- Closes the open back of a small camera housing that stands beside a bioprinter's stage.
- The housing is printed nylon, 100 × 100 outside with 3 mm corners. Its opening is 76 × 76.
- Datum: centre of the opening. Eight M3 threaded inserts, 6 deep, lie at ±44 in both directions: the four corners and the middle of each side.
- The camera inside and its screws stay 6 clear of the housing's back face.
- No load. Ink and wash splash it, and it is wiped with alcohol.
- A technician takes it off to reach the camera.
- Two per station, 80 a year.

With no load, the cover only has to lie flat on the housing's 12 mm border and keep splashes out. Eight screws 44 mm apart hold it down without a gasket.

It is a plain 3 mm plate, 100 × 100 mm, with corners that match the housing. An M3 × 8 screw then reaches 5 mm into the 6 mm insert and does not bottom. The holes are 3.4 mm and leave 4.3 mm to the edge.

Cut sheet would also do, but the housing is printed in PA12, and the covers fit into the same powder bed. They come out in the same colour and surface, stand alcohol, and need no separate set-up. The plate has no inside or outside, so it cannot be fitted the wrong way round.

The part in CadQuery (millimetres):

```python
"""Needle box cover."""

import cadquery as cq

CLEAR = {3: 3.4, 4: 4.5, 5: 5.5, 6: 6.6, 8: 9}


def grid(us, vs):
    return [(u, v) for u in us for v in vs]


def pair(half, middle=0):
    return middle - half, middle + half


EYE_W = 100
EYE_COVER_T = 3
EYE_SCREWS = grid((-44, 0, 44), pair(44)) + grid(pair(44), [0])

cover = (
    cq.Workplane("XY")
    .rect(EYE_W, EYE_W)
    .extrude(EYE_COVER_T)
    .edges("|Z")
    .fillet(3)
    .faces(">Z")
    .workplane(origin=(0, 0, EYE_COVER_T))
    .pushPoints(EYE_SCREWS)
    .hole(CLEAR[3])
)

result = cover
```
